This plate carries a 700 g desktop robot arm for schools, with its computer and cells. 3,000 are needed a year. Positions are in mm from the arm's turning axis, front at -y.
- Four 30 mm suction cups, 4.5 mm high, with M4 studs 6 mm long: (±46.3, -31) and (±51, 147).
- A pedestal 70 mm square, centred on (0, 10), takes M3 screws from below at (±22.5, -20), (±22.5, 40), (±30, -12.5) and (±30, 32.5).
- Computer posts take M2.5 screws from below at x = -0.5 and 48.5, y = 61 and 119.
- A cell box, 41.6 x 91.5 mm, centred on (-25.4, 103.25), is held by two M3 screws from above at (-25.4, 78.25) and (-25.4, 118.25). They reach 2 mm below the box.
- A palm presses down on the turning axis with 50 N.
- Weight matters.

Everything meets this piece on one level, so a flat plate is enough: 5052-H32 aluminium, cut by laser and anodised.

The thickness is 2 mm. The 50 N stands 31 mm from the front cups and 147 mm from the rear ones, which gives 50 x 31 x 147 / 178 = 1,280 N mm. Across the 89 mm waist that is 22 MPa, far below yield. The same 2 mm gives the cell box's M3 screws four turns of thread, so they need no nuts underneath.

The other holes are clearance holes: 4.3 mm for the studs, 3.4 mm for the pedestal and 2.7 mm for the posts. Small M3 heads, 1.7 mm high, fit in the 4.5 mm under the plate.

The outline follows what it carries. It is 110 mm wide under the boards and cells, 89 mm beside the pedestal, and widens again to 102.6 mm for the front cups.

The model, in build123d:

```python
"""Base plate."""

from build123d import *

CLEAR = {1.6: 1.8, 2: 2.2, 2.5: 2.7, 3: 3.4, 4: 4.3}
PLATE_T = 2
PLATE_FRONT, PLATE_REAR = -36, 151.5
PLATE_EAR, PLATE_WAIST, PLATE_WIDE = 51.3, 44.5, 55  # half widths
PLATE_STEPS = (-25, -16, 44, 59)  # where the ear ends, the waist begins and ends, and the rear begins
FEET = [(side * x, y) for x, y in ((46.3, -31), (51, 147)) for side in (1, -1)]
PEDESTAL = 70
PEDESTAL_Y = 10
TAB_HOLE, TAB_INSET = 22.5, 5
PEDESTAL_HOLES = [(sx * a, PEDESTAL_Y + sy * b) for a, b in ((TAB_HOLE, PEDESTAL / 2 - TAB_INSET), (PEDESTAL / 2 - TAB_INSET, TAB_HOLE)) for sx in (1, -1) for sy in (1, -1)]
PI_CORNER = (52, 57.5)
PI_HOLES = [(u, v) for u in (3.5, 61.5) for v in (3.5, 52.5)]  # Raspberry Pi pattern, 58 x 49
BOX_AT = (-25.4, 103.25)
BOX_SCREWS = (-25, 15)


def rounded(plane, corners):
    """A polygon of (x, y, radius) corners."""
    with BuildSketch(plane) as outline:
        with BuildLine():
            Polyline(*[corner[:2] for corner in corners], close=True)
        make_face()
        for x, y, radius in corners:
            if radius:
                fillet(outline.vertices().sort_by_distance((x, y, 0))[0], radius)
    return outline.sketch


def both_sides(half):
    return half + [(-x, y, radius) for x, y, radius in reversed(half)]


def on_plate(u, v):
    return PI_CORNER[0] - v, PI_CORNER[1] + u


ear_end, waist_start, waist_end, rear_start = PLATE_STEPS
with BuildPart() as plate:
    extrude(rounded(Plane.XY, both_sides([(PLATE_EAR, PLATE_FRONT, 5), (PLATE_EAR, ear_end, 5), (PLATE_WAIST, waist_start, 5), (PLATE_WAIST, waist_end, 3),
                                          (PLATE_WIDE, rear_start, 3), (PLATE_WIDE, PLATE_REAR, 4)])), amount=PLATE_T, dir=(0, 0, 1))
    with Locations(*FEET):
        Hole(CLEAR[4] / 2)
    with Locations(*PEDESTAL_HOLES):
        Hole(CLEAR[3] / 2)
    with Locations(*[on_plate(*hole) for hole in PI_HOLES]):
        Hole(CLEAR[2.5] / 2)
    with Locations(*[(BOX_AT[0], BOX_AT[1] + y) for y in BOX_SCREWS]):  # M3 for the cell box
        Hole(3 / 2)

result = plate.part
```
